- Fixes an upright M6 stud to a carbon tail-boom tube, so that the boom can hang from a wing.
- Datum: the tube's axis.
- Tube: 35 mm outside, 1.5 mm wall, running fore and aft. It must not be drilled.
- Stud: 9 mm to one side of the axis, and removable. A tubular spacer 12 mm across stands round it at 42 mm above the axis.
- Room inside the boom's shell: 31 mm each side, 48 mm up and 20 mm down, with a glass tape along the floor.
- Load on the stud: 687 N up or down.
- It is slid along the tube before the shell is closed, and is out of reach afterwards.
- 240 a year.

The tube can't be drilled, so the load has to pass through glue over a wide area. A saddle of 12.7 mm 6061-T6 plate wraps two thirds of the way round it. That gives about 970 mm² of bond: 687 N makes 0.7 MPa, and the 9 mm offset adds about 0.4 in twist.

A full ring would reach 22.5 mm down and foul the shell's floor. I cut it off 10 mm under the axis, where it still grips past the tube's middle and can't lift off.

The ring has 5 mm of wall. From it a block 18 mm wide rises beside the axis, centred on the stud, with its flat top at 42 mm for the spacer to stand on. The thread is M6, 14.5 mm deep, more than twice its diameter, as aluminium needs. The drilled hole ends well clear of the tube.

The laser cuts the profile with its 35.15 mm bore, and a jig sets the threaded hole.

The model, in CadQuery:

```python
"""Boom saddle. The origin lies on the tube's axis, y points up and z runs along the tube."""

import cadquery as cq

SLOT_PLAY = 0.15
STUD_X = 790
BOOM_X = 781
BOOM_TUBE = (35, 32)
BOOM_TUBE_Z = 503
CLAMP_TOP = 545
CLAMP_T = 12.7

block = (
    cq.Workplane("XY")
    .box(2 * (STUD_X - BOOM_X), CLAMP_TOP - BOOM_TUBE_Z, CLAMP_T, centered=(False, False, True))
    .edges("|Z")
    .fillet(1.5)
)
below = cq.Workplane("XY").box(60, 20, CLAMP_T).translate((0, -20, 0))
tube = cq.Workplane("XY").circle((BOOM_TUBE[0] + SLOT_PLAY) / 2).extrude(CLAMP_T, both=True)

result = (
    cq.Workplane("XY")
    .circle(BOOM_TUBE[0] / 2 + 5)
    .extrude(CLAMP_T / 2, both=True)
    .union(block)
    .cut(below)  # it reaches two thirds round the tube
    .cut(tube)
    .faces(">Y")
    .workplane(origin=(STUD_X - BOOM_X, 0, 0))
    .cboreHole(5, 6, 14.5, depth=19)
)
```
